Hydraulic cylinders on a bolting rig's arms are held by pairs of upright lugs. This is one lug; a pair stands 61 mm apart and shares one pin.

Interfaces, from the pin's axis:
- Pin 45 mm in diameter.
- The steel face that the lug stands on lies 140 mm away. It is 220 mm long, from 70 mm on one side of the axis to 150 on the other. Under one lug in six it is the rounded corner of a tube, and falls away by up to 3.5 mm across the lug's thickness.
- On the cylinder's side, anything wider than the gap begins 66 mm from the axis.

Loads: a cylinder of 110 mm bore at 210 bar puts 200 kN on the pair. In some places it acts square to the face, in others along it, and it reverses.

The lugs work underground in wet and grit, with greased pins and a slow swing. 240 are needed a year.

Half of 200 kN comes to each lug. A flat plate on edge carries it both ways, so I cut the lug from 16 mm S355 and weld its foot to the face. Over the tube's rounded corner, the fillet weld on the open side must be 3.5 mm larger to make up for the gap.

The hole is 45.3 mm. The pin passes both lugs only if their holes lie within 0.3 mm of each other, so a dummy pin must hold the pair in line while it is welded. Bearing pressure is 100,000 / (45 × 15.9) = 140 MPa. By the usual rule for pin plates, the edge beyond the hole must be F / (2 t f) + 2d / 3 = 39 mm. A radius of 63 mm leaves 40.3, and stays inside the 66 mm that the cylinder allows.

When the force runs along the face, it bends the foot over 140 mm. I use the face's full 220 mm: 100 kN × 140 / (15.9 × 220² / 6) = 109 MPa. The stress is higher where the flare begins, 61 mm from the axis. The lug is 132 mm wide there: 100 kN × 61 / (15.9 × 132² / 6) = 132 MPa, still well under the 355 MPa at which S355 yields. But under a force that reverses, a sharp inside corner there can start a crack, so I round it to a radius of 10 mm.

From the eye, one edge runs straight to the near end of the foot. The other flares out to the far end.

The model, in OpenSCAD:

```openscad
// Heel lug.

$fn = 180;

T16 = 15.88;
CUT_PLAY = 0.3;
SMALL_D = 45;  // in an eye 60 wide, the size that ISO 8133 gives a cylinder of 200 kN
HEAVY_LUG = 63;
HEEL_LUG = 140;
BOOM_INNER = [220, 220, 20];
WRIST_RAM_Z = 40;
eps = 0.01;

// The angle at which the outline leaves round a for round b.
function leave(a, b) =
    let (d = [b[0] - a[0], b[1] - a[1]])
    atan2(d[1], d[0]) - acos((a[2] - b[2]) / norm(d));

function turn(angle) = angle - 360 * floor(angle / 360);

// An outline drawn anticlockwise round eyes [x, y, radius] and plain corners [x, y, 0]; a negative radius is a hollow.
module lug(rounds) {
    count = len(rounds);
    leaves = [for (k = [0 : count - 1]) leave(rounds[k], rounds[(k + 1) % count])];
    polygon([
        for (k = [0 : count - 1])
            let (
                r = rounds[k][2],
                start = leaves[(k + count - 1) % count],
                sweep = turn(leaves[k] - start) - (r < 0 ? 360 : 0),
                steps = r == 0 ? 0 : ceil(abs(sweep) / 360 * $fn)
            )
            for (i = [0 : steps])
                let (t = start + sweep * i / max(steps, 1))
                [rounds[k][0] + r * cos(t), rounds[k][1] + r * sin(t)]
    ]);
}

// at the heels of the level and aim cylinders, and at the head of the mesh arm's shoulder cylinder
// a hollow rounds the inside corner, where a force that reverses could start a crack
module heel_lug() {
    toe = WRIST_RAM_Z + BOOM_INNER[1] / 2;
    back = WRIST_RAM_Z - BOOM_INNER[1] / 2;
    difference() {
        linear_extrude(T16)
            lug([[0, 0, HEAVY_LUG], [HEAVY_LUG + 10, 54, -10], [toe, HEEL_LUG, 0], [back, HEEL_LUG, 0]]);
        translate([0, 0, -eps])
            cylinder(d = SMALL_D + CUT_PLAY, h = T16 + 2 * eps);
    }
}

heel_lug();
```
